- Holds a 12.5 mm square, 45 mm tall cuvette upright in a light beam. Datum: cuvette pocket's axis at the floor, Z 0; beam along Y.
- Leave 8 mm or more of cuvette to grip; lean under 0.5°. Its clear faces look along Y and its edges are fragile.
- Beam: 2 wide, 6 tall, centred at Z 8.5, 15 or 20.
- A spring strip rises from the floor at X −7.8, 6 wide, narrowing to 3 at its tip, Z 21. It presses the cuvette towards +X at Z 16.5, and its tip swings back to X −8.4. Nothing may catch the tip.
- The floor piece spans X ±10, Y −12 to 17. It has 2 mm dowels 3 proud at (±7, −9.5), and M3 screws reaching 7 mm up at (±6.25, 11.5).
- A plate on the back, Y 17, takes M2.5 screws at X ±7.5, Z 18.5, entering 4.1 mm.
- 10 N knock at the top; ethanol wiping; low reflection.
- 500 a year.

A height of 35 mm leaves 10 mm of cuvette to hold. The pocket is 12.7 mm square, so the cuvette enters with 0.2 mm of play and leans at most 0.2/35, or 0.33°. A 0.5 mm chamfer leads it in.

Drilled 2.5 mm reliefs clear the glass edges and remove the sharp corners that a cutter couldn't make. They leave 9.4 mm of flat wall for the cuvette to seat on.

The spring's channel is cut from below, 8 mm wide and back to X −8.6. It stops at Z 23, so solid wall covers the tip from above. Behind it 1.4 mm of metal remains.

Slots 5 × 24 mm, cut from front and back, are at full width from Z 5.5 to 24.5, covering all three beams. The thick back wall, 10.65 mm, takes the M3 and M2.5 threads. Slip holes of 2.03 mm fit the dowels.

Milled 6061-T6 suits this mix of features without tooling; black anodising cuts reflections.

The part in build123d (millimetres):

```python
"""Cell block."""

from math import radians, tan
from build123d import *

BLOCK_W, BLOCK_H, FRONT, BACK, BLOCK_CHAMFER, BLOCK_R = 20, 35, 12, 17, 1, 0.5
POCKET = 12.7  # standard cuvette holder, sprung
CORNER_D, CORNER_INSET = 2.5, 0.5  # reliefs, wide enough to drill from both ends
LEAD_IN = 0.5
SLOT_W, SLOT_L, SLOT_Z, SLOT_CHAMFER = 5, 24, 15, 0.3  # open to beams 8.5, 15 and 20 above the floor
CHANNEL_W, CHANNEL_H, CHANNEL_R, CHANNEL_X = 8, 23, 2.5, -6.1  # room for the leaf spring, closed above its tip
BLOCK_SCREW_X = 6.25
BLOCK_SCREW_Y = 11.5
DOWEL_X = 7
DOWEL_Y = -9.5
DOWEL_SLIP, DOWEL_CORE, DOWEL_DEPTH = 2.03, 1.8, 3.5
PLATE_SCREW_X = 7.5
PLATE_SCREW_Z = 18.5
CAP_D = 3
CAP_CORE = 2.5
PAN_D = 2.5
PAN_CORE = 2.05
BLOCK_TAP = 8
PLATE_TAP = 5
RUN_OUT, DRILL_POINT = 1, 140  # drilled on past the tap or reamer
BLOCK_HOLES = [(side * BLOCK_SCREW_X, BLOCK_SCREW_Y) for side in (-1, 1)]
DOWEL_HOLES = [(side * DOWEL_X, DOWEL_Y) for side in (-1, 1)]
CORNER_HOLES = [(u * (POCKET / 2 - CORNER_INSET), v * (POCKET / 2 - CORNER_INSET)) for u in (-1, 1) for v in (-1, 1)]
PLATE_HOLES = [(side * PLATE_SCREW_X, PLATE_SCREW_Z) for side in (-1, 1)]
STAND = (Align.CENTER, Align.CENTER, Align.MIN)


def blind_hole(d, core, depth):
    """A tapped or reamed hole from z = 0 upward, with the drilled run-out and point beyond it."""
    end = depth + RUN_OUT
    tip = end + core / 2 / tan(radians(DRILL_POINT / 2))
    with BuildPart(mode=Mode.PRIVATE) as hole:
        with BuildSketch(Plane.XZ):
            Polygon((0, 0), (d / 2, 0), (d / 2, depth), (core / 2, depth), (core / 2, end), (0, tip), align=None)
        revolve(axis=Axis.Z)
    return hole.part


thread, plate_thread = blind_hole(CAP_D, CAP_CORE, BLOCK_TAP), blind_hole(PAN_D, PAN_CORE, PLATE_TAP)
dowel_hole = blind_hole(DOWEL_SLIP, DOWEL_CORE, DOWEL_DEPTH)
with BuildPart() as block:
    with Locations((0, (BACK - FRONT) / 2)):
        Box(BLOCK_W, FRONT + BACK, BLOCK_H, align=STAND)
    chamfer(block.edges().group_by(Axis.Z)[-1], BLOCK_CHAMFER)
    with BuildSketch(), Locations((0, (BACK - FRONT) / 2)):
        RectangleRounded(BLOCK_W, FRONT + BACK, BLOCK_R)
    extrude(amount=BLOCK_H, mode=Mode.INTERSECT)
    with BuildSketch():
        Rectangle(POCKET, POCKET)
        with Locations(*CORNER_HOLES):
            Circle(CORNER_D / 2)
    extrude(amount=BLOCK_H, mode=Mode.SUBTRACT)
    with BuildSketch(), Locations((CHANNEL_X, 0)):
        SlotOverall(CHANNEL_W, 2 * CHANNEL_R, rotation=90)
    extrude(amount=CHANNEL_H, mode=Mode.SUBTRACT)
    with BuildSketch(Plane.XY.offset(BLOCK_H)):
        Rectangle(POCKET + 2 * LEAD_IN, POCKET + 2 * LEAD_IN)
    extrude(amount=-LEAD_IN, taper=45, mode=Mode.SUBTRACT)
    with BuildSketch(Plane.XZ), Locations((0, SLOT_Z)):
        SlotOverall(SLOT_L, SLOT_W, rotation=90)
    extrude(amount=BACK, both=True, mode=Mode.SUBTRACT)
    chamfer(block.faces().sort_by(Axis.Y)[0].inner_wires()[0].edges(), SLOT_CHAMFER)
    with Locations(*BLOCK_HOLES):
        add(thread, mode=Mode.SUBTRACT)
    with Locations(*DOWEL_HOLES):
        add(dowel_hole, mode=Mode.SUBTRACT)
    with Locations(*[(x, BACK, z) for x, z in PLATE_HOLES]):
        add(plate_thread, rotation=(90, 0, 0), mode=Mode.SUBTRACT)

result = block.part
```
